The motor in a robot's wrist is reached through the open rear end of a round casting, which needs a closure that keeps out coolant spray (IP65). The end face is flat and Ø80; its opening is 43 mm square with a channel 18 mm high running out to 32 mm on the far side, and four deep Ø8 screw holes also open in it, 7 mm to the near side, 33 mm above and below centre, and 12 mm to the far side, 31.5 mm above and below. A soft gasket, 0.85 mm thick when squeezed, lies between, and M3 threads sit 26 mm to the near side, 22 mm above and below centre, and 31 mm to the far side, 15 mm above and below; 400 a year.

Nothing loads this lid but the gasket, so a flat plate will do. I laser cut a disc from 5052 sheet and paint it. It is light, which helps at the end of an arm, and doesn't rust in coolant.

It takes the full 80 mm of the casting's end. That covers the motor's opening, the cable channel and the four screw holes in one piece, and leaves the gasket a band along the rim, which narrows to 2.3 mm beside the screw holes.

The thickness is 3 mm, because a thin plate bows between its screws and lets the gasket go slack there. Four 3.4 mm holes match the threads. They are not evenly spaced, so the lid goes on at only one angle. Button screws keep the heads low.

The part in CadQuery (millimetres):

```python
"""Wrist lid."""

import cadquery as cq

PANEL_T = 3
NECK_R = 40
CLEAR = {3: 3.4, 4: 4.5, 5: 5.5, 6: 6.6, 8: 9}

LID_BOLTS = [(26, -22), (26, 22), (-31, -15), (-31, 15)]


result = (
    cq.Workplane("XY")
    .circle(NECK_R)
    .pushPoints(LID_BOLTS)
    .circle(CLEAR[3] / 2)
    .extrude(PANEL_T)
)
```
